- Job: covers the end of a wooden folding ruler. Its outer face is the zero of the scale.
- Datum: the zero plane, square to the ruler's length.
- Sits on a beech slat 17 mm wide and 3.3 mm thick, grain lengthwise. The slat's end and faces may be cut back by up to 0.5 mm to receive it.
- Nothing may stand outside the 17 × 3.3 mm section: the next slat folds 0.3 mm away.
- From 2 mm onward, a strip 4 mm wide along both edges of both faces stays clear for the marks.
- Load: 100 N pushed squarely on the outer face. It must also not pull off when it catches in a pocket.
- Damp, grit and knocks.
- 1 million a year.

The end face takes the wear and the push, so it is steel: 0.3 mm DC01 strip, blackened, stamped in a progressive die and bent to a U over the end grain. The 100 N passes straight into the wood. Over the flat inside of the wall, 17 × 2.2 mm, that is 2.7 MPa.

On each face a lip 1.5 mm long covers the full width; it hides the 1 mm mark but no later one. From it a tab runs back to 5.2 mm from zero, tapering from 7.2 to 5.4 mm wide. That leaves 4.9 mm or more beside it for the marks.

The tab's end turns down as a claw and is driven 0.75 mm into the wood under the tab. The claws keep the tip from pulling off without glue or a pin. The two claws stop 1.2 mm apart, so they do not meet inside the slat. The tabs lie in seats 0.3 mm deep, flush with the faces.

The model, in FreeCAD:

```python
"""Tip. The measuring face is at x = 0. Before staking, the tabs stand open by splay degrees."""

import math

import FreeCAD as App
import Part
from FreeCAD import Vector

WIDTH = 17
THICK = 3.3
TIP_T, TIP_BEND_R, TIP_CORNER = 0.3, 0.25, 0.2
LIP, TAB_L, TAB_ROOT_W, TAB_END_W = 1.5, 5.2, 7.2, 5.4
CLAW, CLAW_R = 0.6, 0.15                    # the tab's end, driven into solid wood
CLAW_BEND_X = TAB_L - TIP_T - CLAW_R


def tip_plan(tab_end, play=0):
    """Corners of the tip's lip and tab, seen on the slat's face."""
    half = [(0, WIDTH / 2), (LIP + play, WIDTH / 2), (LIP + play, TAB_ROOT_W / 2 + play),
            (CLAW_BEND_X, TAB_END_W / 2 + play), (tab_end, TAB_END_W / 2 + play)]
    return [(x, -y) for x, y in half] + half[::-1]


splay = 0

bend_x, bend_z = TIP_T + TIP_BEND_R, THICK / 2 - TIP_T - TIP_BEND_R
tab = CLAW_BEND_X - TIP_T - TIP_BEND_R
hook = TIP_BEND_R - CLAW_R


def on_tab(along, out):
    """Point in the section, measured along and square to the tab from the centre of its bend."""
    a = math.radians(splay)
    return Vector(bend_x + along * math.cos(a) - out * math.sin(a), 0,
                  bend_z + along * math.sin(a) + out * math.cos(a))


def mid_bend(r):
    """Point halfway round the bend between lip and tab, at radius r."""
    a = math.radians(135 + splay / 2)
    return Vector(bend_x + r * math.cos(a), 0, bend_z + r * math.sin(a))


def mid_claw(r):
    """Point halfway round the bend between tab and claw, at radius r."""
    return on_tab(tab + r * math.sqrt(0.5), hook + r * math.sqrt(0.5))


corners = [Vector(x, y, -THICK) for x, y in tip_plan(TAB_L + CLAW)]
plan = Part.Face(Part.makePolygon(corners + corners[:1])).extrude(Vector(0, 0, 2 * THICK))
plan = plan.makeFillet(TIP_CORNER, [
    e for e in plan.Edges
    if e.BoundBox.ZLength > THICK and abs(e.CenterOfMass.x - LIP) < 1e-6
])

outer, inner = TIP_BEND_R + TIP_T, TIP_BEND_R
p = [
    Vector(0, 0, 0),
    Vector(0, 0, bend_z),
    on_tab(0, outer),
    on_tab(tab, outer),
    on_tab(tab + CLAW_R + TIP_T, hook),
    on_tab(tab + CLAW_R + TIP_T, hook - CLAW),
    on_tab(tab + CLAW_R, hook - CLAW),
    on_tab(tab + CLAW_R, hook),
    on_tab(tab, inner),
    on_tab(0, inner),
    Vector(TIP_T, 0, bend_z),
    Vector(TIP_T, 0, 0),
]
section = Part.Wire([g.toShape() for g in (
    Part.LineSegment(p[0], p[1]),
    Part.Arc(p[1], mid_bend(outer), p[2]),
    Part.LineSegment(p[2], p[3]),
    Part.Arc(p[3], mid_claw(CLAW_R + TIP_T), p[4]),
    Part.LineSegment(p[4], p[5]),
    Part.LineSegment(p[5], p[6]),
    Part.LineSegment(p[6], p[7]),
    Part.Arc(p[7], mid_claw(CLAW_R), p[8]),
    Part.LineSegment(p[8], p[9]),
    Part.Arc(p[9], mid_bend(inner), p[10]),
    Part.LineSegment(p[10], p[11]),
    Part.LineSegment(p[11], p[0]),
)])
section.translate(Vector(0, -WIDTH / 2, 0))

upper = Part.Face(section).extrude(Vector(0, WIDTH, 0))
lower = upper.mirror(Vector(0, 0, 0), Vector(0, 0, 1))
tip = upper.fuse(lower).removeSplitter().common(plan).removeSplitter()

result = tip
Part.show(result)
```
